Wire shelves in a refrigerated cart hang on small supports that staff move up or down without tools. Design the support: eight a cart, 4,000 a year.

It goes into an upright strip of 1 mm stainless sheet with slots 3.5 mm wide and 12 mm high, 25 mm apart. Behind the strip's face there is 9 mm of free depth. The shelf's edge is a 10 mm round rod, which runs parallel to the strip's face with its centre 7.5 to 8 mm in front of it. The rod's underside must lie level with the slot's middle.

A shelf carries 400 N on four supports. Allow 200 N on one, as loads are uneven. The support must not fall out when a shelf is lifted off. It is cold and damp in there, and food is near.

A flat hook does this job: cut by laser from 3 mm 304 stainless, it needs no bending, and tumbling takes off the sharp edges. It fits the 3.5 mm slot with 0.5 mm of play.

The hook is 10 mm high, so it passes the 12 mm slot, and then drops 4 mm behind the slot's lower edge. It must be lifted that far to come out, so it stays when the shelf is gone. Under the slot a heel 12 mm high bears on the strip's face. With 200 N on it and the rod slid 12 mm out, to the upstand, the hook pulls about 200 x 12 / 8 = 300 N. Its root, 4 mm deep and 3 mm thick, sees 300 x 4 / 8 = 150 MPa, below 304's yield of about 210.

The ledge is level with the slot's middle. It ends in a 4 mm upstand, which keeps the rod from sliding off.

The model, in FreeCAD:

```python
"""Shelf clip."""

import FreeCAD as App
import Part
from FreeCAD import Vector

LIGHT = 1.5
STRIP_SLOT = (3.5, 12)
HOOK_T = 3

neck = -STRIP_SLOT[1] / 2

# the hook drops behind the strip, the heel bears on it
profile = [
    (-5.5, 0), (-5.5, -10), (-LIGHT, -10), (-LIGHT, neck), (0, neck), (0, -18),
    (4, -18), (21, -5), (21, 4), (17, 4), (17, 0),
]
points = [Vector(x, -HOOK_T / 2, z) for x, z in profile]
outline = Part.makePolygon(points + [points[0]])
result = Part.Face(outline).extrude(Vector(0, HOOK_T, 0))

Part.show(result)
```
